A ground shaft of 8 mm (f7) runs along the outside of a machine's side wall and carries one end of a sliding plate carrier; two of these parts, one at each end, hold it and keep it from moving lengthwise. The shaft's axis lies 6 mm off the wall, its free length between the two parts is 423 mm and its whole length 439 mm, and the wall has 3.4 mm holes for M3 screws from its far side, 9 mm above and below the axis and 5 mm beyond the free length. Each end carries up to 15 N downwards, a cover leaves 16 mm of depth from the wall, and 400 pieces are used a year.

Each end of the shaft has 8 mm to sit in. A blind bore 8.5 mm deep takes it and leaves 0.5 mm spare, so two facing blocks trap the shaft and it needs no set screw or groove. It can still shift 1 mm between them, which does no harm, as the carrier slides along it anyway. At 15 N the bearing pressure is only 15/(8 × 8) = 0.23 MPa. Stiffness and a true bore matter more than strength.

The block is milled from aluminium 6061-T6, 12 × 28 × 10 mm, and anodised. Its 12 mm depth puts the bore's centre 6 mm off the wall and stays 4 mm inside the cover. Two M3 threads cross the block above and below the bore, with 3.5 mm of metal between thread and bore. A small lead-in at the mouth helps the shaft enter.

Both ends take the same piece, turned round.

CAD program (CadQuery, mm):

```python
"""Shaft block. The origin lies on the shaft's axis, at the block's closed end; z runs along the shaft to the bore's mouth, y is vertical in the machine, and the face at x = 6 lies on the wall."""

import cadquery as cq

rod_seat = 8
guide_d = 8


def rod_block(d, lead_in=0.3):
    return (
        cq.Workplane("XY")
        .box(12, 28, 10, centered=(True, True, False))
        .edges("|Z")
        .fillet(1.5)
        .faces(">Z")
        .workplane(origin=(0, 0, 10))
        .cskHole(d, d + 2 * lead_in, 90, depth=rod_seat + 0.5)
        .faces(">X")
        .workplane(origin=(6, 0, 5))
        .pushPoints([(side * 9, 0) for side in (-1, 1)])
        .hole(3)
    )


result = rod_block(guide_d)
```
